A welding robot carries its laser head on this piece, which spans from the tool flange to a flat rail 82 mm ahead. With the flange's centre as datum, the flange has a 31.5 mm recess 6 mm deep, four M6 threads 8 mm deep on a 50 mm circle at 45°, and a 6 mm pin standing out 25 mm above the centre. The rail is 72 mm wide and 8 mm thick, with clearance holes for M6 at ±28 mm across and ±35 mm up, and 6 mm dowel holes at ±38.5 mm up. The load is 10 kg, centred up to 135 mm ahead of the flange and moved at up to 2 g. Hoses run 39 mm to either side. The rail must return to the same place after service. Sixty a year.

At 2 g the load is 200 N, and 200 N × 0.135 m gives 27 N m at the flange. That is little for a block 76 × 90 mm, so weight decides the shape. A 64 mm bore from the front leaves a 10 mm floor and walls of at least 6 mm. It takes 0.6 kg out of 1.5 kg.

The bore also lets the flange screws in: their heads reach 60 mm across on the 50 mm circle. The floor has a 31.46 mm spigot for the recess and a hole for the pin, so the piece is centred and cannot go on turned.

At the front, four M6 threads 14 deep lie in the thick corners. Two dowels, pressed in above and below the bore, bring the rail back to its place. The width of 76 mm stays inside the hoses. It is milled from a 6061 block.

The model, in FreeCAD:

```python
"""Head bracket."""

import math
import FreeCAD as App
import Part
from FreeCAD import Vector

PLAY = 0.04
PIPE = 9.728  # G1/8
PITCH = {3: 0.5, 4: 0.7, 5: 0.8, 6: 1, 8: 1.25, PIPE: 0.907, 10: 1.5, 12: 1.75, 14: 1.5, 16: 2, 20: 1.5, 22: 1.5}
CLEARANCE = {3: 3.4, 4: 4.5, 5: 5.5, 6: 6.6, 8: 9, 10: 11, 12: 13.5}
CENTRE = [(0, 0)]


def polar(r, angle, about=(0, 0)):
    return about[0] + r * math.cos(math.radians(angle)), about[1] + r * math.sin(math.radians(angle))


def ring(d, count, start=0, about=(0, 0)):
    return [polar(d / 2, start + 360 * k / count, about) for k in range(count)]


def grid(xs, ys):
    return [(x, y) for x in xs for y in ys]


def both(size):
    return -size, size


FLANGE_RECESS = 31.5
FLANGE_HOLES = ring(50, 4, 45)
FLANGE_PIN = [(0, 25)]
RAIL_Z = (82, 90)
RAIL_SCREWS = grid(both(28), both(35))
RAIL_DOWELS = grid([0], both(38.5))
HEAD_DOWEL = (6, 14, 8)


def pad(points, z0, z1):
    """Extrudes an outline from z0 to z1."""
    wire = Part.makePolygon([Vector(x, y, z0) for x, y in points + points[:1]])
    return Part.Face(wire).extrude(Vector(0, 0, z1 - z0))


def rods(d, z0, z1, at=CENTRE):
    return [Part.makeCylinder(d / 2, abs(z1 - z0), Vector(x, y, min(z0, z1))) for x, y in at]


def tap_drill(size):
    return round((size - PITCH[size]) * 20) / 20


def tapped(size, mouth, end, at=CENTRE):
    """Blind threads from mouth to end, drilled two pitches further."""
    drilled = end + math.copysign(2 * PITCH[size], end - mouth)
    return rods(size, mouth, end, at) + rods(tap_drill(size), end, drilled, at)


part = pad([(-38, -38), (-31, -45), (31, -45), (38, -38), (38, 38), (31, 45), (-31, 45), (-38, 38)], 0, RAIL_Z[0])
part = part.multiFuse(rods(FLANGE_RECESS - PLAY, -4, 0))

holes = rods(64, 10, RAIL_Z[0])
holes += rods(CLEARANCE[6], 0, 10, FLANGE_HOLES)
holes += rods(6 + PLAY, 0, 10, FLANGE_PIN)
holes += tapped(6, RAIL_Z[0], RAIL_Z[0] - 14, RAIL_SCREWS)
holes += rods(HEAD_DOWEL[0], RAIL_Z[0], RAIL_Z[0] - HEAD_DOWEL[2] - 1, RAIL_DOWELS)

result = part.cut(holes).removeSplitter()
Part.show(result)
```
